Behind the heel of an ironing board a hot steam iron is parked, lying crosswise. Design the tray that it stands on.

The datum is the heel edge of the cloth cover, on the board's centreline. Two 8 mm steel tubes carry the tray. They lie 95 mm either side of the centreline, straight and level from 54 to 170 mm behind the edge; nearer the edge they drop away. The iron's sole is 230 × 120 mm, tapers to a point, and reaches 220 °C. It stands on four silicone studs with 15 mm heads and 5 mm stems, which snap into the tray. The iron weighs up to 20 N and may still be steaming.

When the board is folded, its feet reach 229 mm behind the edge; don't go beyond them. Users brush past the tray with bare arms. 150,000 a year.

Steam and heat must get away below the sole, and the edge must not cut. That suggests a shallow drawn tray with a large opening. It is 0.6 mm DC01, soft enough to draw, blanked, drawn, trimmed and pierced, then powder coated once welded to the tubes.

The tray runs from 5 to 199 mm behind the edge and is 276 mm wide, tapering to 256 mm, so a 230 mm sole lies inside it. Its rim turns down 6 mm over a 2.5 mm radius, which stiffens the sheet and hides the raw edge.

The opening is H-shaped, 160 × 124 mm, and stops 11 mm short of the tubes. Two tongues reach into it and carry the studs, 122 mm apart along the sole and 39 mm across it, close enough for the pointed end. With all 20 N on one tongue, its 84 mm wide root sees 20 × 19 / 5 mm³ = 76 MPa.

The part in CadQuery (millimetres):

```python
"""Iron rest. The origin is the middle of the tray's top face, 102 mm behind the cover's heel edge; y points away from the board and z up."""

import cadquery as cq

REST_L = 194
REST_NEAR = 276
REST_FAR = 256
REST_R = 38
REST_T = 0.6
REST_SKIRT = 6
REST_EDGE_R = 2.5
WINDOW_W, WINDOW_L, WINDOW_R = 160, 124, 7
TONGUE_ROOT, TONGUE_TIP, TONGUE_GAP, TONGUE_R = 84, 52, 52, 3
STUD_X = 122
STUD_Y = 39
STEM_D = 5


def rest_tray():
    """The rest as a tray, open below."""
    return (
        cq.Workplane("XY", origin=(0, 0, -REST_SKIRT))
        .polyline([(REST_NEAR / 2, -REST_L / 2), (REST_FAR / 2, REST_L / 2), (-REST_FAR / 2, REST_L / 2), (-REST_NEAR / 2, -REST_L / 2)])
        .close()
        .extrude(REST_SKIRT)
        .edges("|Z")
        .fillet(REST_R)
        .faces(">Z")
        .edges()
        .fillet(REST_EDGE_R)
        .faces("<Z")
        .shell(-REST_T)
    )


def window_corners():
    """The H-shaped opening: x and y of each corner."""
    half = [(WINDOW_W / 2, WINDOW_L / 2), (WINDOW_W / 2, TONGUE_ROOT / 2), (TONGUE_GAP / 2, TONGUE_TIP / 2)]
    half += [(x, -y) for x, y in reversed(half)]
    return half + [(-x, -y) for x, y in half]


window = (
    cq.Workplane("XY")
    .polyline(window_corners())
    .close()
    .extrude(-REST_T)
    .edges("|Z")
    .edges("not (>Y or <Y)")
    .fillet(TONGUE_R)
    .edges("|Z")
    .edges(">Y or <Y")
    .fillet(WINDOW_R)
)

stems = cq.Workplane("XY").rarray(STUD_X, STUD_Y, 2, 2).circle(STEM_D / 2).extrude(-REST_T)

result = rest_tray().cut(window).cut(stems)
```
